A patrol robot carries its battery in a bay between the axles. This part closes one end of the bay against spray and stones from the wheels, and lets cooling air through. Heights are from the frame's underside, widths from the centre line.

- It sits against the flat end face of the frame: a floor tube at height 0 to 30, a cross tube at 188 to 218 and posts 293 to 323 out on each side.
- M5 threads in that face: ±180 at height 15, ±40 at height 203.
- Two 30 mm square rails run through it, centred at ±75, height 188 to 218.
- The deck's underside is at 218, the side panels' inner faces at ±323.
- Turning tyres come to 14 mm from the frame's face.
- Air enters the body through slots at heights 110, 135 and 160. At least 1,200 mm² must stay open here.
- Both ends of the bay need one: 40 a year.

Nothing loads this wall but spray and the odd stone, so a flat 2 mm sheet of 5052 is enough. Laser cutting needs no tool at 40 a year, and black powder coat protects it. Being flat, it also stays well inside the 14 mm that the tyres leave.

It is 640 wide, which covers 27 mm of each post and leaves 3 mm to the side panels. It stops 1 mm under the deck. The two rails pass through notches 40 wide, 5 mm clear on each side and 2 below, so a welded frame that is slightly out still accepts it.

Three slots of 100 x 5 face the body's own slots and leave about 1,480 mm² open. At 5 mm high they stop larger stones.

The four holes are Ø6 for M5, again for the frame's tolerance. Everything is symmetrical about the centre line, so the same piece, turned round, closes the other end.

The model, in OpenSCAD:

```openscad
// Bulkhead. z = 0 is the ground, 100 below the frame's underside; the frame's end face is at y = 165.

$fn = 96;

BOTH = [-1, 1];
SHEET = 2;
SKIRT_X = 325;
DECK = 320;
VENT_Z = [210, 235, 260];
TUBE = 30;
RAIL_X = 75;
CROSS_Y = 150;
FRAME_LOW = 100;
FRAME_TOP = DECK - SHEET;
POST_X = SKIRT_X - SHEET - TUBE / 2;

BULKHEAD_SCREW_X = [40, 180];
BULKHEAD_SCREW_Z = [FRAME_TOP - TUBE / 2, FRAME_LOW + TUBE / 2];
BULKHEAD_SCREWS = [for (s = BOTH, i = [0, 1]) [s * BULKHEAD_SCREW_X[i], BULKHEAD_SCREW_Z[i]]];

// Plain holes at each place.
module bores(places, d) {
    for (p = places)
        translate(p) circle(d = d);
}

module block(x0, x1, z0, z1) {
    translate([x0, z0]) square([x1 - x0, z1 - z0]);
}

// Slots at each place.
module windows(places, long, wide) {
    for (p = places)
        translate(p)
            hull()
                for (s = BOTH)
                    translate([s * (long - wide) / 2, 0]) circle(d = wide);
}

// The wall seen from the front: x across, z up.
module outline() {
    difference() {
        block(-POST_X - 12, POST_X + 12, FRAME_LOW, FRAME_TOP - 1);
        for (s = BOTH) {
            x = s * RAIL_X;
            block(x - TUBE / 2 - 5, x + TUBE / 2 + 5, FRAME_TOP - TUBE - 2, FRAME_TOP);
        }
        bores(BULKHEAD_SCREWS, 6);
        windows([for (z = VENT_Z) [0, z]], 100, 5);
    }
}

module bulkhead() {
    y = CROSS_Y + TUBE / 2;
    translate([0, y + SHEET, 0])
        rotate([90, 0, 0])
            linear_extrude(height = SHEET) outline();
}

bulkhead();
```
